Please design the driven wheel body of a robotic mower. All distances run outward from its inner face, in mm. Its metal hub has a 25 collar from 11 to 13, then a hexagon 18 across flats to 20, where a 24 washer bears. A fixed bearing housing, 32 across, reaches in to 8. The spindle ends at 33. A round cap, 36.6 across, with a 37.8 bead at 25, must snap in over the nut and come off again. Outside sits a soft tyre, 36 wide and 163 across its tread, which must neither creep round nor slide off. Peak torque is 2.5 N·m, and shocks reach 160 N radially. The wheel runs in wet grass and sun; 60,000 a year.

Glass-filled polypropylene is stiff, ignores water and lets a polypropylene-compatible tyre bond to it. Sunlight turns plain polypropylene brittle, so the grade must be a UV-stabilised one. The wheel is moulded round the metal hub, so the two fit without play.

The face is a dish of 2.3 mm wall with three slotted spokes. Behind it, six ribs of 1.5 mm run from the hub's sleeve to the rim. They start at 13.5 mm, which keeps them 5.5 mm clear of the bearing housing.

The rim is 156 mm across. A rib round its middle, 160 mm across, stops the tyre from sliding off either way, and twelve keys stop it from turning.

The cap's recess is 38 mm wide. Three catches reach in to 36.9 mm and overlap the bead by 0.45 mm, little enough to prise open. Below each catch the floor has a window, through which the mould's core forms the catch without a slide. The windows' sides lean 4°, since steel shuts on steel there.

The part in build123d (millimetres):

```python
"""Wheel. The dished face with its three slotted spokes, the rim behind it and the sleeve round the hub."""

from math import cos, hypot, radians, sin, sqrt, tan
from build123d import *

DRAFT = 0.7
THIN_COVE = 1.1
THIN_ROOT = 0.6
SHUT_OFF = 4  # degrees of lean where steel shuts on steel
WHEEL_W = 36
RIM_R = 78
WHEEL_WALL, DISH_R, DISH_Z, POCKET_R, POCKET_Z, SPOKE_W = 2.3, (61, 75), 31, (30, 60), 24, 21
SLOT_R = (24.5, 67)
SLOT_W = 15
SLOT_Z = 27
CAP_R = 18.3
SLOT_BORDER = (2.6, 0.6)  # raised round each slot: width, height
HUB_Z = (11, 20)
CAP_CATCH_Z = 26
CAP_BEAD = 0.6
SPOKE_BLUNT = 0.3  # walls by which the hollow under a spoke's ridge ends short
HUB_HEX = 18
HUB_COLLAR_D = 25
HUB_SEAT_Z = 13
HUB_SLEEVE_D = 27
RIM_RIB_R, RIM_RIB_Z = 80, (16.8, 19.2)  # locks the tyre both ways


def flipped(point):
    return (point[0], -point[1], *point[2:])


def shifted(line, by):
    """An open line of 2D points, moved to its left."""
    out = []
    for i, p in enumerate(line):
        lefts = [Vector(a[1] - b[1], b[0] - a[0]).normalized() for a, b in zip(line[max(i - 1, 0):i + 1], line[max(i - 1, 0) + 1:i + 2])]
        way = sum(lefts, Vector()).normalized()
        out.append(tuple(Vector(*p) + way * (by / way.dot(lefts[0])))[:2])
    return out


def loop(*runs):
    """A closed wire: a curve through each run of points, and straight lines between the runs."""
    runs, edges = [[Vector(p) for p in run] for run in runs], []
    for run, following in zip(runs, runs[1:] + runs[:1]):
        if len(run) > 1:
            edges.append(Edge.make_spline(run) if len(run) > 2 else Edge.make_line(*run))
        if (run[-1] - following[0]).length > 1e-6:
            edges.append(Edge.make_line(run[-1], following[0]))
    return Wire(edges)


def corners(points):
    return [[p] for p in points]


def at_height(points, z):
    return [(p[0], p[1], z) for p in points]


def peg(foot, height, d, draft=DRAFT, way=(0, 0, 1)):
    """A cone of diameter d at its foot. It narrows with a positive draft, and a negative height hangs."""
    plane = Plane(foot, z_dir=Vector(way) * (1 if height > 0 else -1))
    if not draft:
        return Solid.make_cylinder(d / 2, abs(height), plane)
    return Solid.make_cone(d / 2, d / 2 - abs(height) * tan(radians(draft)), abs(height), plane)


def block(centre, size, height, draft=DRAFT, radius=0.0, turn=0.0):
    """A rib or pad of that size at its foot, drafted like a peg."""
    wires = []
    for rise in (0, height):
        lean = abs(rise) * tan(radians(draft))
        wire = Wire.make_rect(size[0] - 2 * lean, size[1] - 2 * lean)
        wire = wire.fillet_2d(radius - lean, wire.vertices()) if radius else wire
        wires.append(wire.moved(Location(Vector(centre) + Vector(0, 0, rise), (0, 0, turn))))
    return Solid.make_loft(wires, ruled=True)


def turned(profile, centre=(0, 0, 0)):
    """A body of revolution about an upright axis, from corners (r, z)."""
    return Solid.revolve(Face(loop(*corners([(r, 0, z) for r, z in profile]))), 360, Axis.Z).moved(Location(centre))


def around(radius, count, start=0.0, centre=(0, 0)):
    return [(centre[0] + radius * cos(radians(start + 360 * k / count)), centre[1] + radius * sin(radians(start + 360 * k / count))) for k in range(count)]


def whole(result):
    """What a boolean gave, as one shape."""
    solids = [s for part in result for s in part.solids()] if isinstance(result, list) else result.solids()
    return solids[0] if len(solids) == 1 else Compound(list(solids))


def less(shape, *tools):
    for tool in tools:
        shape = whole(shape.cut(*tool) if isinstance(tool, list) else shape.cut(tool))
    return shape


def joined(shape, *others):
    for other in others:
        shape = whole(shape.fuse(*other) if isinstance(other, list) else shape.fuse(other))
    return shape


def within(shape, *others):
    for other in others:
        shape = whole(shape.intersect(other))
    return shape


def inside_corners(body, where=lambda p: True, bend=44.5):
    """The edges at which two faces meet in a hollow of so many degrees or more, chosen by where their middles lie."""
    sides = {}
    for face in body.faces():
        for edge in face.edges():
            if where(edge @ 0.5):
                sides.setdefault(edge, []).append((face.normal_at(edge @ 0.5), edge % 0.5))
    return ShapeList(edge for edge, (one, *other) in sides.items() if other and other[0][0].cross(one[0]).dot(one[1]) > sin(radians(bend)))


def on_level(*heights):
    return lambda p: any(abs(p.Z - z) < 0.01 for z in heights)


def round_end(body, radius, end=0):
    """A body with the edges of its lowest face rounded; end -1: of its highest."""
    return body.fillet(radius, body.faces().sort_by(Axis.Z)[end].edges())


def wheel_rim():
    """The outside of the wheel's rim: the rib keeps the tyre from sliding off either way, the keys from turning."""
    low, high = RIM_RIB_Z
    keys = [block((x, y, low), (3.2, 5), end - low, 0.6, turn=30 * k) for k, (x, y) in enumerate(around(RIM_R - 0.2, 12)) for end in (4, WHEEL_W - 10)]
    return joined(turned([(0, 0), (RIM_R, 0), (RIM_R + 0.2, low), (RIM_RIB_R, low), (RIM_RIB_R - 0.05, high), (RIM_R + 0.2, high),
                          (RIM_R, WHEEL_W), (0, WHEEL_W)]), keys)


def spoke_outline(half, z):
    """A spoke along x, flared at the rim."""
    side = [(10, half), (DISH_R[0] - 3, half), (DISH_R[1] + 2, half + 11)]
    return loop(*corners(at_height(side + [flipped(p) for p in side[::-1]], z)))


def pocket_outline(more, z):
    """The pocket between two spokes, lying along x."""
    inner, outer, gap = POCKET_R[0] - more, POCKET_R[1] + more, SPOKE_W / 2 + 7 - more
    near, far = (Vector(sqrt(r * r - gap * gap), -gap, z).rotate(Axis.Z, 60) for r in (inner, outer))
    other = lambda p: Vector(p.X, -p.Y, z)
    wire = Wire([Edge.make_line(other(near), other(far)), Edge.make_three_point_arc(other(far), (outer, 0, z), far),
                 Edge.make_line(far, near), Edge.make_three_point_arc(near, (inner, 0, z), other(near))])
    return wire.fillet_2d(5 + more, wire.vertices())


def wheel_hollows(depth):
    """Dish, pockets, slots and the cap's well, as what is taken from the wheel's face."""
    blunt, hub = depth * SPOKE_BLUNT, CAP_R + 3.7
    top = WHEEL_W - 0.8 - depth - blunt
    line = shifted([(DISH_R[1] + 1.8, WHEEL_W + 1), (DISH_R[0], DISH_Z), (hub + 5, DISH_Z), (hub, top + depth), (0, top + depth)], depth)
    dish = turned([*line[:-1], (0, top), (0, WHEEL_W + 3), (line[0][0], WHEEL_W + 3)])
    spoke = Solid.make_loft([spoke_outline(SPOKE_W / 2 + blunt + drop - depth * 0.4, top - drop) for drop in (5.2, 0)], ruled=True)
    pocket = Solid.make_loft([pocket_outline(depth * 0.8 - 2.5, POCKET_Z - depth), pocket_outline(depth * 0.8 + 0.2, DISH_Z + 0.6 - depth)], ruled=True)
    slot = block((sum(SLOT_R) / 2, 0, SLOT_Z - depth), (SLOT_R[1] - SLOT_R[0] - 3 + 1.7 * depth, SLOT_W - 3 + 1.7 * depth),
                 12, -10, SLOT_W / 2 - 1.7 + 0.85 * depth)
    three = lambda shape, start=0: [shape.rotate(Axis.Z, start + turn) for turn in (0, 120, 240)]
    well = peg((0, 0, HUB_Z[1] - depth), 18, 2 * (CAP_R + CAP_BEAD + 0.15 + depth), -0.6)
    pocket, slot, well = (round_end(hollow, THIN_COVE + depth) for hollow in (pocket, slot, well))
    return [less(dish, three(spoke)), three(pocket, 60), three(slot), well]


def cap_catches(size, z0, z1, draft=0):
    return [block((x, y, z0), size, z1 - z0, draft, turn=30 + 120 * k) for k, (x, y) in enumerate(around(CAP_R + 1, 3, 30))]


def drive_hub_blank():
    """A hexagon on a collar, both drafted."""
    with BuildPart() as blank:
        add(peg((0, 0, HUB_SEAT_Z), HUB_Z[0] - HUB_SEAT_Z, HUB_COLLAR_D, 3))
        with BuildSketch(Plane.XY.offset(HUB_SEAT_Z)):
            RegularPolygon(HUB_HEX / 2, 6, major_radius=False)
        extrude(amount=HUB_Z[1] - HUB_SEAT_Z, taper=3)
        fillet(blank.edges().filter_by(GeomType.LINE).filter_by_position(Axis.Z, HUB_SEAT_Z - 0.1, HUB_SEAT_Z + 0.1), 0.6)
    return blank.part


def cap_windows():
    """Under each catch the floor is open, so that a tapered finger of the core can form it."""
    foot = HUB_Z[1] - WHEEL_WALL - 0.01
    lean = (CAP_CATCH_Z - foot) * tan(radians(SHUT_OFF))
    ring = turned([(CAP_R - 1.6 - lean, foot), (CAP_R + 1, foot), (CAP_R + 0.9, CAP_CATCH_Z), (CAP_R - 1.6, CAP_CATCH_Z)])
    return [within(box, ring) for box in cap_catches((8, 7.4), CAP_CATCH_Z, foot - 1, -SHUT_OFF)]


ribs = [block((x, y, HUB_SEAT_Z + 0.5), (RIM_R - 8, 1.5), 21.5, -0.6, turn=60 * k) for k, (x, y) in enumerate(around(RIM_R / 2 + 3, 6))]
room = less(round_end(peg((0, 0, 0), WHEEL_W - WHEEL_WALL, 2 * (RIM_R + 0.1 - WHEEL_WALL)), THIN_COVE, -1), *wheel_hollows(WHEEL_WALL))
(wide, high), (dish, pockets, slots, well) = SLOT_BORDER, wheel_hollows(0)
borders = [block((x, y, WHEEL_W - 0.8), (SLOT_R[1] - SLOT_R[0] + 2 * wide, SLOT_W + 2 * wide), high, 30, SLOT_W / 2 + wide - 0.2, 120 * k)
           for k, (x, y) in enumerate(around(sum(SLOT_R) / 2, 3))]
off_rib = lambda p: min(abs(p.rotate(Axis.Z, 60 * k).Y) for k in range(3))
on_rib = lambda p: p.Z > HUB_SEAT_Z + 1 and HUB_SLEEVE_D / 2 + 1 < hypot(p.X, p.Y) < RIM_R - 2 and 0.5 < off_rib(p) < 1.1
under_ridge = on_level(WHEEL_W - 0.8 - WHEEL_WALL * (1 + SPOKE_BLUNT))
round_slot = lambda p: under_ridge(p) and off_rib(p) < SPOKE_W / 2 - 1
round_pocket = lambda p: abs(p.Z - DISH_Z + WHEEL_WALL) < 0.5
round_well = lambda p: p.Z > DISH_Z and hypot(p.X, p.Y) < CAP_R + 3.7
with BuildPart() as wheel:
    add(less(wheel_rim(), dish, pockets, well))
    add(borders)
    add(slots, mode=Mode.SUBTRACT)
    add(less(room, peg((0, 0, HUB_SEAT_Z), 10, HUB_SLEEVE_D, -DRAFT), ribs), mode=Mode.SUBTRACT)
    fillet(inside_corners(wheel.part, lambda p: on_rib(p) or round_slot(p) or round_pocket(p) or round_well(p)), THIN_ROOT)
    add(drive_hub_blank(), mode=Mode.SUBTRACT)
    add([within(catch, turned([(CAP_R + 0.15, CAP_CATCH_Z), (CAP_R + 2, CAP_CATCH_Z), (CAP_R + 2, CAP_CATCH_Z + 4.5), (CAP_R + 0.15, CAP_CATCH_Z + 0.8)]))
         for catch in cap_catches((4, 7), CAP_CATCH_Z, CAP_CATCH_Z + 5)])
    add(cap_windows(), mode=Mode.SUBTRACT)

result = wheel.part
```
